Gas leaving a diffusion pump rises through this upright chamber, which catches stray oil and lets it drain back. Measure from the lower end.
- Closed below by a floor and at 49.5 mm by a cap, both 25.4 mm outside.
- A pipe, 12.7 mm outside, enters one side with its axis 10.2 mm up, rising 3° inward.
- Three baffle discs, 19 mm across, stand on the chamber's axis. Gas needs at least 100 mm² around them.
- The hose flange above the cap has its face at 64 mm. It can bring 100 N downward and 50 N sideways.
- 1 bar from outside, silicone oil inside, helium-tight.

One-inch 304 tube already has the 25.4 mm outside that the floor and cap ask for, so a saw cut at 49.5 mm makes most of the part.

With a 1.2 mm wall the bore is 23 mm. The ring around a 19 mm disc is then 132 mm², above the 100 needed. The sideways 50 N acts about 54 mm above the pipe and makes 2.7 N m. On the full tube's 527 mm³ that is 5 MPa, so the section can spare a hole on one side.

That hole is 12.8 mm, drilled at the pipe's 3° slope, which leaves 0.05 mm all round for a weld fused through. The ends are plain for butt welds, and the tube is polished to keep its gas load low.

CAD program (build123d, mm):

```python
"""Condenser."""

from build123d import *

UP = (Align.CENTER, Align.CENTER, Align.MIN)
EXHAUST_X, EXHAUST_Z = -77.5, 149.5
NECK_DROP = 11
CAP_T = 3.5
FIT = 0.1
SHELL_D, SHELL_WALL = 57, 1.5
SHELL_BORE = SHELL_D - 2 * SHELL_WALL
FORELINE_D = 12.7
FORELINE_Z, FORELINE_L, FORELINE_FALL = 93.7, 40.5, 3  # it falls toward the boiler
FORELINE = Location((-SHELL_BORE / 2, 0, FORELINE_Z), (0, FORELINE_FALL - 90, 0))
CONDENSER_D, CONDENSER_WALL = 25.4, 1.2
CONDENSER_BORE = CONDENSER_D - 2 * CONDENSER_WALL
CONDENSER_Z = 85.5
CONDENSER_L = EXHAUST_Z - NECK_DROP - CAP_T - CONDENSER_Z


def tube(outside, bore, length):
    with BuildPart() as part:
        Cylinder(outside / 2, length, align=UP)
        Hole(bore / 2)
    return part.part


def foreline_section(*origin):
    """The plane across the foreline's middle, for a piece that stands at this origin."""
    return Plane(Pos(-Vector(origin)) * FORELINE).offset(FORELINE_L / 2)


with BuildPart() as part:
    add(tube(CONDENSER_D, CONDENSER_BORE, CONDENSER_L))
    with BuildSketch(foreline_section(EXHAUST_X, 0, CONDENSER_Z)):
        Circle((FORELINE_D + FIT) / 2)
    extrude(amount=CONDENSER_D, mode=Mode.SUBTRACT)

result = part.part
```
